- Seals a rectangular motor connector to the painted steel panel of a robot's connector box.
- The connector's foot is flat, 45 x 140 mm. Its insert, 34 x 110 mm, passes through a panel window of 36 x 112 mm with the same middle.
- Four M4 screws at (±16, ±65) mm from that middle pull the foot down. They pass through 4.5 mm holes in foot and panel to plain nuts inside the box.
- The panel slopes and is an outer face of the sealed box: washing water, dust, 5 to 45 °C. The joint must reach IP65.
- It may be disturbed when a connector is changed.
- Yearly need: 500.

The narrow place is beside the window, where the connector's foot covers only 4.5 mm of panel. The gasket uses all of it: its outline is the foot's, 45 x 140 mm, and its opening is the panel's window, 36 x 112.

EPDM stands water and weather. A 2 mm sheet is pressed to 1.6 mm, or by 20%, which takes up paint and small waves in the panel. Rubber keeps its volume, so the thin sides widen from 4.5 to about 5.6 mm and bulge some 0.6 mm into the window. The insert stands 1 mm clear of the window's edge, so they have room.

The four screw holes are 4.5 mm, so the screws pass freely and do not drag the rubber as they turn. They lie in the 14 mm wide ends, outside the window, with 2.75 mm of rubber left to the outer edge. The corners have a radius of 4 mm.

The gasket does not seal the screws themselves: water can creep under a head, down the 4.5 mm holes and past the nut into the box. For IP65 the designer of the connector panel is therefore asked to put an M4 bonded seal, 4.5 x 7 x 1 mm, under each of the four heads. It is no wider than the head. Seal, foot, pressed gasket, panel and nut then take 1 + 5 + 1.6 + 3 + 3.2 = 13.8 mm, so the 16 mm long screws still reach through their nuts. The gasket needs no change for it.

It is laser-cut from sheet, which needs no die, and stays loose so that it can be replaced with the connector.

The model, in FreeCAD:

```python
"""Socket gasket."""

import FreeCAD as App
import Part
from FreeCAD import Vector

GASKET = 2


def block(width, depth, height, radius):
    box = Part.makeBox(width, depth, height, Vector(-width / 2, -depth / 2, 0))
    corners = [e for e in box.Edges if e.BoundBox.ZLength > height / 2]
    return box.makeFillet(radius, corners)


MOTOR_SOCKET_SCREWS = [(x, y) for x in (-16, 16) for y in (-65, 65)]  # size 24 B rectangular connector
SOCKET_WINDOW = block(36, 112, GASKET, 1.5)


def make_socket_gasket():
    holes = [Part.makeCylinder(4.5 / 2, GASKET, Vector(x, y, 0)) for x, y in MOTOR_SOCKET_SCREWS]
    return block(45, 140, GASKET, 4).cut([SOCKET_WINDOW, *holes])


result = make_socket_gasket()
Part.show(result)
```
